Motor leads and a 4 mm air hose run through the hollow reducer that rolls a robot's forearm. The reducer's input shaft, with a 36 mm bore, spins round them at up to 3,400 rpm, while the leads turn with the slow output by ±180°. Something must keep the two apart and leave the leads as much room as possible. The output face has a recess 52 mm across and 2 mm deep; the forearm bolts flat onto this face and has a 48 mm opening. Behind the face, the spinning parts end at 76.5 mm, with the screw heads of a belt pulley. There is no load but the rubbing of the leads. 300 a year.

The leads turn with the output, so a tube fixed to the output never rubs them at speed. Acetal suits it: it is smooth against cable jackets, and does little harm if it ever touches the shaft. It is turned from bar.

The tube is 34 mm outside, which leaves 1 mm all round in the 36 mm bore. A wall of 1.5 mm keeps 31 mm open for the leads. At 80 mm long it ends 3.5 mm past the pulley's screw heads, the last thing that could catch a wire.

A collar 51.9 mm across and 2 mm thick drops into the output's recess. The forearm's opening is smaller than the collar, so bolting the forearm on traps it, and the tube needs no screws. The bore is chamfered at the collar, where the leads come out.

The part in FreeCAD (millimetres):

```python
"""Roll guard tube."""

import FreeCAD as App
import Part
from FreeCAD import Vector

LEAD = 0.5

SW32 = {"collar": 52, "collar_t": 2, "bore": 36}


def turned(profile):
    """A profile of (radius, height), revolved about the Z axis."""
    points = [Vector(r, 0, z) for r, z in profile]
    face = Part.Face(Part.makePolygon(points + points[:1]))
    return face.revolve(Vector(0, 0, 0), Vector(0, 0, 1), 360)


def guard_profile(unit, length):
    r, rim = unit["bore"] / 2 - 1, unit["collar"] / 2 - 0.05
    return [(r - 1, -length), (r - 0.3, -length), (r, 0.3 - length), (r, -unit["collar_t"]), (rim, -unit["collar_t"]),
            (rim, 0), (r - 0.5, 0), (r - 1.5, -1), (r - 1.5, LEAD - length)]


ROLL_GUARD = guard_profile(SW32, 80)

result = turned(ROLL_GUARD)
Part.show(result)
```
